A hidden coil drives a desk pendulum by kicking a magnet that passes above. This part holds its windings and its steel core.

Datum: centre of the coil's underside.
- Core: Ø6 x 6, upright in the centre.
- The coil is glued into a ring, Ø30.3 inside and 0.8 high. The deck is 6.4 above the datum.
- Two windings, 700 turns of 0.1 mm wire under 4,700 turns of 0.05, need at least 28 mm² of section.
- Their four ends go to solder pads at x = ±1.8 and ±5.4, y = 19.5, height 2.8. Three of the ends start buried under other turns. The fine wire must not carry loose strain while the coil is handled.
- 100,000 a year, machine-wound.

Thin flanges that must stand the pressure of winding call for a tough plastic, so the bobbin is moulded in PA6. Two slides form the room between the flanges.

It is 30 mm across, to fit the ring, and 6 high, which leaves 0.4 under the deck. The hub is 8.4 over a 6.15 bore, a wall of 1.1. The flanges are 1.0 thick at the hub and 0.8 at the rim, so the slides draw freely. Between them a winding 4.0 high, from the hub out to Ø24, has 31 mm² of section.

Five keyhole notches in the upper flange leave four posts, 14° apart, and each post faces its own pad. An end is folded and twisted into a thicker cord and tied round its post, so a tug does not reach the winding. The middle notch runs on to the hub and leads the buried ends out past the other turns.

CAD program (CadQuery, mm):

```python
"""Bobbin. Each end of the windings is folded and twisted into a cord, and tied round the post that faces its pad."""

import cadquery as cq

SLIP = 0.1
GLUE = 0.15
SLIT = 1
BOBBIN_D, BOBBIN_H, HUB_D, FLANGE_T, FLANGE_ROOT = 30, 6, 8.4, 0.8, 1
CORE_D = 6
TIE_R, TIE_PITCH, NOTCH_D = 13.2, 14, 1.6  # four tie posts in the upper flange, their pitch in degrees

bore, rim, hub = (CORE_D + GLUE) / 2, BOBBIN_D / 2, HUB_D / 2
lower = [(bore, 0), (rim, 0), (rim, FLANGE_T), (hub, FLANGE_ROOT)]
bobbin = (
    cq.Workplane("XZ")
    .polyline(lower + [(r, BOBBIN_H - z) for r, z in reversed(lower)])
    .close()
    .revolve(360, (0, 0, 0), (0, 1, 0))
)

# Keyhole notches leave the posts between them; the middle one runs on to the hub, and leads the buried ends out
bobbin = (
    bobbin.copyWorkplane(cq.Workplane("XY", origin=(0, 0, BOBBIN_H)))
    .polarArray(TIE_R, 90 - 2 * TIE_PITCH, TIE_PITCH, 5, fill=False)
    .circle(NOTCH_D / 2)
    .cutBlind(-FLANGE_ROOT)
    .polarArray(TIE_R + rim / 2, 90 - 2 * TIE_PITCH, TIE_PITCH, 5, fill=False)
    .rect(rim, SLIT)
    .cutBlind(-FLANGE_ROOT)
    .moveTo(0, hub + SLIP + rim / 2)
    .rect(SLIT, rim)
    .cutBlind(-FLANGE_ROOT)
)

result = bobbin
```
